- 3,000 a year, for opera glasses in which two draw tubes slide side by side.
- The piece lines a collar, guides one tube and supplies the friction that holds the focus.
- Collar: an inside groove 23.86 mm in diameter and 3.0 mm wide, between lips bored to 22.3 mm. The piece has to go in past the lips.
- Draw tube: 22.0 mm in diameter, polished, with a tapered end. It slides 12 mm and must not touch the lips in normal use.
- Drag wanted: about 7.5 to 9 N on each tube, without grease.
- Tubes may stand about 0.08 mm off centre, and must not bind.
- Dry indoor air with some dust.

The piece must give way to a tube that is slightly off centre and still drag on it, so I use felt; a hard ring would bind.

The groove leaves (23.86 - 22)/2 = 0.93 mm beside the tube. Stock felt 1 mm thick is squeezed by 0.07 mm there. I expect that to give the wanted drag, but it needs testing with each lot of felt.

A closed ring would be awkward to pass through the lips. I die-cut a straight strip, 3 mm wide to fill the groove and about 71 mm long, curl it in and glue it. Its ends stop 4 degrees apart, about 0.8 mm, so an over-long strip does not buckle. Air can pass through that seam, and the felt wipes dust off the tube.

The model, in FreeCAD:

```python
"""Felt liner."""

import FreeCAD as App
import Part
from FreeCAD import Vector

DRAW_D = 22
DRAW_R = DRAW_D / 2
FELT, FELT_SQUEEZE = 1, 0.07  # for about 15 N of drag in all; the groove is cut to suit each lot of felt
FELT_W = 3
FELT_GAP = 4
FELT_R = DRAW_R + FELT - FELT_SQUEEZE

section = Part.Face(Part.makePolygon([
    Vector(FELT_R - FELT, 0, 0),
    Vector(FELT_R, 0, 0),
    Vector(FELT_R, 0, FELT_W),
    Vector(FELT_R - FELT, 0, FELT_W),
    Vector(FELT_R - FELT, 0, 0),
]))
result = section.revolve(Vector(0, 0, 0), Vector(0, 0, 1), 360 - FELT_GAP)
Part.show(result)
```
